Heat from a welding torch creeps back along its aluminium head into the column that the head is mounted on. The column is a greased slide with close fits, so we want a barrier at the joint between them.

The head's bracket has a flat foot, 44 wide and 32 high. Four M4 screws at 33 × 18 mm, centred on the foot, pull it against the column's flat face, which is 58 mm wide. The barrier goes between the two and may add up to 5 mm. Head and torch hang in front and load the joint with up to 7 N m, which tries to open it at the top. It must not creep, or the torch will droop. Welding current is interrupted elsewhere. Quantity: 400 a year.

The barrier is clamped and carries a bending load, so a soft insulator is out. Phenolic laminate is stiff, stands the warmth and conducts heat several hundred times worse than aluminium.

I make it 3 mm thick and exactly as large as the bracket's foot, 44 × 32 mm, so the full foot bears on it. The moment gives about 7 / 0.018 = 390 N across the screw rows. Spread over the lower part of the pad, that is only a few megapascals at most.

Four 4.5 mm holes clear the screws. The steel screws still bridge the joint, so the pad slows the heat but does not stop it. It is a flat outline with four holes, routed from sheet, and needs no tool of its own.

The model, in CadQuery:

```python
"""Insulating pad. Keeps heat from the column; welding current is interrupted elsewhere."""

import cadquery as cq

CLEAR = {2: 2.4, 3: 3.4, 4: 4.5, 5: 5.5, 6: 6.6, 8: 8.5}
PAD = (44, 32, 3)
PAD_PITCH = (33, 18)

pad = (
    cq.Workplane("XY")
    .rect(PAD[0], PAD[1])
    .extrude(PAD[2])
    .faces(">Z")
    .workplane(origin=(0, 0, PAD[2]))
    .rarray(*PAD_PITCH, 2, 2)
    .hole(CLEAR[4])
)

result = pad
```
